Air at 4 to 6 bar drives this piston 1.5 mm down a 16 mm anodised aluminium bore to open a glue valve; a spring, 12 mm across, presses on its underside with 42 to 48 N to shut it. A 4 mm rod ends at that underside in an M3 stud 6 mm long, and is tightened against its shoulder before both go into the cylinder. The valve's poppet is then screwed onto the rod's far end from below, while the piston is held from above through the open cylinder. The stroke ends on a ledge between 13 and 16 mm diameter. The seal is a 12 x 2 mm O-ring, and the cap above leaves 11.5 mm from the underside. The valve cycles with every bead; 600 pistons are needed a year.

Brass C360 slides against anodised aluminium without galling and turns and taps quickly in small sizes, so it suits a piston that moves at every bead. It needs no coating.

The body is 15.9 mm across, 0.1 mm under the bore, and 10 mm high, leaving 1.5 mm under the cap. A groove 2.6 mm wide with a 12.6 mm root leaves 1.7 mm for the 2 mm cord. That 15% squeeze seals with moderate friction.

At 6 bar the air pushes with 121 N; less 48 N of spring, 73 N lands on the ledge, which the flat underside takes easily.

The M3 thread is blind, so air cannot leak down it. A slot 10 x 1.5 mm and 1.2 mm deep across the top takes a screwdriver while the poppet is tightened. Between slot and drilled hole 1 mm of brass remains, provided that the hole's 7.8 mm are measured to the drill's tip; measured at full diameter, a 118° point would leave only 0.25 mm. A bottoming tap then still cuts enough thread for the 6 mm stud.

The part in FreeCAD (millimetres):

```python
"""Piston."""

import FreeCAD as App
import Part
from FreeCAD import Vector

ROD_THREAD = 3
ROD_STUDS = (4.5, 6)
CYLINDER_BORE = 16
PISTON_HIGH = 10
PISTON_SLOT = (10, 1.5, 1.2)  # for the screwdriver that holds it while the poppet is tightened
PISTON_GROOVE = (12.6, 3.7, 6.3)  # for an O-ring 12 x 2
PITCH = {3: 0.5, 4: 0.7, 5: 0.8, 6: 1, 8: 1.25}


def slot(long, wide, z0, z1):
    """A slot along x, from z0 to z1."""
    r = wide / 2
    x = long / 2 - r
    outline = Part.Wire([
        Part.makeLine(Vector(-x, -r, z0), Vector(x, -r, z0)),
        Part.Arc(Vector(x, -r, z0), Vector(x + r, 0, z0), Vector(x, r, z0)).toShape(),
        Part.makeLine(Vector(x, r, z0), Vector(-x, r, z0)),
        Part.Arc(Vector(-x, r, z0), Vector(-x - r, 0, z0), Vector(-x, -r, z0)).toShape(),
    ])
    return Part.Face(outline).extrude(Vector(0, 0, z1 - z0))


def turned(*points):
    """A body of revolution about z, from the (diameter, z) corners of its section."""
    corners = [Vector(d / 2, 0, z) for d, z in points]
    section = Part.Face(Part.makePolygon(corners + corners[:1]))
    return section.revolve(Vector(0, 0, 0), Vector(0, 0, 1), 360)


def tapped(piece, size, depth):
    """A blind tapped hole, up from the origin."""
    pitch = PITCH[size]
    piece = piece.cut(Part.makeCylinder(size / 2, depth))
    return piece.cut(Part.makeCylinder((size - pitch) / 2, depth + 2 * pitch))


def make_piston():
    d, (root, low, high) = CYLINDER_BORE - 0.1, PISTON_GROOVE
    piece = turned(
        (0, 0), (d - 1, 0), (d, 0.5),
        (d, low), (root, low), (root, high), (d, high),
        (d, PISTON_HIGH - 0.5), (d - 1, PISTON_HIGH), (0, PISTON_HIGH),
    )
    piece = tapped(piece, ROD_THREAD, ROD_STUDS[1] + 0.8)
    long, wide, deep = PISTON_SLOT
    return piece.cut(slot(long, wide, PISTON_HIGH - deep, PISTON_HIGH))


result = make_piston()
Part.show(result)
```
